One cheek of a robot's wrist is open so that two cables, 11 and 7 mm thick, can run along it to the tilt axis, and this part closes it against wash water and knocks. The cheek's face is the datum: its outline is drawn round two circles of 112 and 98 mm radius, 345 mm apart, with eight M6 threads 12 mm inside the edge and a 0.5 mm rubber gasket 20 mm wide. The cables stand up to 21 mm proud of that face, and users want two M8 threads on the outside for small equipment. Weight counts, because the wrist hangs at the end of a long arm whose drive has almost nothing to spare; 2,000 are needed a year.

Aluminium A356 weighs under 40% of the same cover in iron, and 2,000 a year pays for a metal die. So it is gravity die-cast, then machined from both sides.

The cover is a shallow dish about 42 mm high. Its hollow reaches 25 mm above the cheek's face, which clears the cables by 4 mm. The sides slope all round, so the casting leaves the die.

The rim is 22 mm wide at the joint, enough for the whole gasket. The screws sit in pockets in the slope and clamp 13.5 mm of metal. Their seats are milled flat for captive washers, since bare screw heads would dig into aluminium.

Most of the outer face is sunk by 11 mm, which leaves a 7 mm floor where it would otherwise be 18 mm thick. The two M8 threads stand in that panel, and bosses on the inside give them depth. The bosses lie 64 mm apart, so the cables pass between them.

CAD program (build123d, mm):

```python
"""Wrist cable cover.

The y axis is the tilt axis and points out of the cheek, whose face lies at y = 150.
"""

import math
from collections import namedtuple
from functools import cache
from build123d import *

STOCK = 3
GASKET = 0.5
LEAD = 0.8  # lead-in chamfer
PITCH = {3: 0.5, 4: 0.7, 5: 0.8, 6: 1, 8: 1.25, 10: 1.5, 12: 1.75, 14: 2, 16: 2, 20: 1.5, 24: 3, 27: 2}
CLEAR = {3: 3.4, 4: 4.5, 5: 5.5, 6: 6.6, 8: 9, 10: 11, 12: 13.5, 14: 15.5, 16: 17.5, 24: 30}
CENTRE = [(0, 0)]


def polar(radius, angles, about=(0, 0)):
    return [(about[0] + radius * math.cos(math.radians(a)), about[1] + radius * math.sin(math.radians(a))) for a in angles]


def circle(radius, count, first=0, about=(0, 0)):
    return polar(radius, [first + 360 * k / count for k in range(count)], about)


def grid(half_u, half_v, about=(0, 0)):
    return [(about[0] + u * half_u, about[1] + v * half_v) for u, v in ((1, 1), (-1, 1), (-1, -1), (1, -1))]


def oblong(u0, u1, v0, v1):
    return [(u0, v0), (u1, v0), (u1, v1), (u0, v1)]


class Belt(list):
    """An outline drawn taut round circles (u, v, radius), listed anticlockwise."""


CHEEK_OUT = 150
CABLE_COVER_OUT = 193
CABLE_SIDE = Belt([(0, 0, 112), (-345, 0, 98)])
ADD = Mode.ADD
CUT = Mode.SUBTRACT


def point(axis, level, spot=(0, 0)):
    u, v = spot[:2]
    return Vector({"X": (level, u, v), "Y": (u, level, v), "Z": (u, v, level)}[axis[-1]])


def normal(way):
    return point(way, -1 if way[0] == "-" else 1)


def place(way, level, spot=(0, 0), turn=0):
    """A spot on a face, with z pointing out of the face."""
    return Plane(point(way, level, spot), point(way, 0, (1, 0)), normal(way)).location * Rot(0, 0, turn)


def places(way, level, spots, about=(0, 0)):
    return [place(way, level, spot) for spot in shifted(spots, about)]


def shifted(spots, *origins):
    return [(u + du, v + dv) for du, dv in origins for u, v in spots]


def sketch(axis, level, shape, radius=0, inset=0):
    """The face inside a Belt, or inside corners (u, v) or (u, v, own radius), drawn smaller all round by inset."""
    spots, arcs = [complex(*c[:2]) for c in shape], []
    hand = math.copysign(1, sum((a.conjugate() * b).imag for a, b in zip(spots, spots[1:] + spots[:1])))
    for k, here in enumerate(spots):
        after = (k + 1) % len(spots)
        come, go = here - spots[k - 1], spots[after] - here
        a, b = come / abs(come), go / abs(go)
        if isinstance(shape, Belt):
            s, t = (shape[k - 1][2] - shape[k][2]) / abs(come), (shape[k][2] - shape[after][2]) / abs(go)
            first, last = a * complex(s, -math.sqrt(1 - s * s)), b * complex(t, -math.sqrt(1 - t * t))
            arcs.append([here + (shape[k][2] - inset) * n for n in (first, -1j * (last - first) / abs(last - first), last)])
            continue
        bend = math.atan2((b / a).imag, (b / a).real)
        here += hand * inset * 1j * (a + b) / (1 + math.cos(bend))
        r = shape[k][2] if len(shape[k]) > 2 else radius
        r = r and max(r - inset * hand * math.copysign(1, bend), min(r, 1))
        leg = r * math.tan(abs(bend) / 2)
        arcs.append([here - a * leg, here + (b - a) / abs(b - a) * (math.hypot(r, leg) - r), here + b * leg] if r else [here])
    arcs, edges = [[point(axis, level, (p.real, p.imag)) for p in arc] for arc in arcs], []
    for arc, following in zip(arcs, arcs[1:] + arcs[:1]):
        if len(arc) == 3:
            edges.append(Edge.make_three_point_arc(*arc))
        if (following[0] - arc[-1]).length > 1e-6:
            edges.append(Edge.make_line(arc[-1], following[0]))
    return Face(Wire(edges))


def along_rim(shape, inset, count):
    """Spots at even steps round an outline, from the middle of its first arc."""
    rim = sketch("Z", 0, shape, inset=inset).outer_wire()
    start = rim.edges()[0].length / 2 / rim.length
    return [(round(p.X, 1), round(p.Y, 1)) for p in (rim.position_at((start + k / count) % 1) for k in range(count))]


def rounded(solid, axis, level, radius):
    """The solid with its edges at that level rounded."""
    k = "XYZ".index(axis)
    return solid.fillet(radius, [e for e in solid.edges() if all(abs(tuple(e @ t)[k] - level) < 1e-4 for t in (0, 0.5, 1))])


def slab(axis, start, end, shape, radius=0, edge=0, inset=0, mode=ADD):
    """An outline extruded from start to end; edge rounds both its rims."""
    solid = extrude(sketch(axis, start, shape, radius, inset), abs(end - start), dir=point(axis, end - start).normalized(), mode=Mode.PRIVATE).solid()
    add(rounded(rounded(solid, axis, start, edge), axis, end, edge) if edge else solid, mode=mode)


def drafted(axis, shape, tiers, radius=0, mode=ADD):
    """An outline lofted through tiers (level, inset) or (level, inset, edge radius)."""
    solid = loft([sketch(axis, tier[0], shape, radius, tier[1]) for tier in tiers], ruled=True, mode=Mode.PRIVATE).solid()
    for level, _, edge in (tier for tier in tiers if len(tier) > 2):
        solid = rounded(solid, axis, level, edge)
    add(solid, mode=mode)


def turned(axis, profile, spots=CENTRE, mode=ADD):
    """A profile of (radius, level) or (radius, level, corner radius) revolved about the axis through each spot."""
    solid = revolve(sketch("Y", 0, profile), Axis.Z, mode=Mode.PRIVATE).solid()
    add([place("+" + axis, 0, spot, 0 if axis == "Z" else 97) * solid for spot in spots], mode=mode)


def boss(axis, root, top, d, spots=CENTRE, mode=ADD):
    """A round boss with draft, d across at its top."""
    turned(axis, [(0, root), (d / 2 + abs(top - root) * 0.05, root), (d / 2, top, 2), (0, top)], spots, mode)


Cut = namedtuple("Cut", "kind name way level spots d depth core rise", defaults=(0, 0))


def faced(name, way, level, spots, d, core=0, rise=STOCK + 1):
    return Cut("face", name, way, level, spots, d, 0, core, rise)


def flat(name, way, level, spots, size, rise=STOCK + 1):
    return Cut("flat", name, way, level, spots, size, 0, 0, rise)


def drilled(name, way, level, spots, d, depth, rise=0):
    return Cut("drill", name, way, level, spots, d, depth, 0, rise)


def tapped(name, way, level, spots, d, depth):
    return Cut("tap", name, way, level, spots, d, depth)


def pilot_hole(cut):
    """Diameter and full depth of the drilled hole."""
    if cut.kind == "tap":
        return round(cut.d - PITCH[cut.d] + 0.01, 1), cut.depth + 3 * PITCH[cut.d]
    return (round(cut.d) - 0.2, cut.depth + 2) if cut.kind == "ream" else (cut.d, cut.depth)


def machine(cuts):
    tools = []
    for cut in cuts:
        if cut.kind == "flat":
            tool = extrude(sketch("Z", 0, grid(cut.d[0] / 2, cut.d[1] / 2), 10), cut.rise, dir=(0, 0, 1), mode=Mode.PRIVATE)
        else:
            r = cut.d / 2
            if cut.kind == "face":
                profile = oblong(cut.core / 2, r, 0, cut.rise)
            elif cut.kind == "groove":
                profile = oblong(0, r, -cut.depth, 0)
            elif cut.kind == "bore":
                profile = [(0, 0), (r + LEAD, 0), (r, -LEAD), (r, -cut.depth), (0, -cut.depth)]
            else:
                d, deep = pilot_hole(cut)
                step = [(r, -cut.depth), (d / 2, -cut.depth)] if d < cut.d else []
                profile = [(0, cut.rise), (r, cut.rise), *step, (d / 2, -deep), (0, -deep)]
            tool = revolve(sketch("Y", 0, profile), Axis.Z, mode=Mode.PRIVATE)
        tools += [at * tool.solid() for at in places(cut.way, cut.level, cut.spots)]
    add(tools, mode=CUT)


CABLE_COVER_SCREWS = along_rim(CABLE_SIDE, 12, 16)[1::2]
CABLE_COVER_FACE, CABLE_SCREW_SEAT = CHEEK_OUT + GASKET, 164
PANEL_FLOOR, PANEL_END, PANEL_HOLES = 182, -45, circle(32, 2, 90, (-72, 0))


@cache
def wrist_cable_cover_casting():
    with BuildPart() as part:
        drafted("Y", CABLE_SIDE, [(CABLE_COVER_FACE - 2, 0), (172, 1, 8), (CABLE_COVER_OUT, 28, 8)])
        slab("Z", -130, 130, [(-10, CABLE_COVER_OUT + 1), (125, 181), (125, 200)], mode=CUT)
        with BuildPart(mode=CUT):  # the sunk panel, which runs out in a ramp at the front
            drafted("Y", CABLE_SIDE, [(196, 36), (PANEL_FLOOR, 41, 3)])
            slab("Z", -130, 130, [(PANEL_END, PANEL_FLOOR - 1), (PANEL_END + 18, 190), (30, 191), (130, 200), (130, PANEL_FLOOR - 1)], mode=CUT)
        with BuildPart(mode=CUT):
            drafted("Y", CABLE_SIDE, [(145, 22), (PANEL_FLOOR - 7, 25, 3)])
            boss("Y", PANEL_FLOOR, PANEL_FLOOR - 15, 16, PANEL_HOLES, CUT)
        boss("Y", 200, CABLE_SCREW_SEAT + 1.5, 13, CABLE_COVER_SCREWS, CUT)
    return part.part


WRIST_CABLE_COVER_JIG = [drilled("rim screws", "-Y", CABLE_COVER_FACE - 2, CABLE_COVER_SCREWS, CLEAR[6], 19)]
WRIST_CABLE_COVER_CUTS = [
    flat("joint face", "-Y", CABLE_COVER_FACE, [(-165, 0)], (570, 238)),
    faced("screw seats", "+Y", CABLE_SCREW_SEAT, CABLE_COVER_SCREWS, 12, rise=3),
    drilled("locating holes", "+Y", PANEL_FLOOR, circle(38, 2, 90, (PANEL_END - 8, 0)), 5, 3),
    tapped("equipment holes", "+Y", PANEL_FLOOR, PANEL_HOLES, 8, 8)]
casting = wrist_cable_cover_casting()
cuts = WRIST_CABLE_COVER_JIG + WRIST_CABLE_COVER_CUTS

with BuildPart() as part:
    add(casting)
    machine(cuts)

result = part.part
```
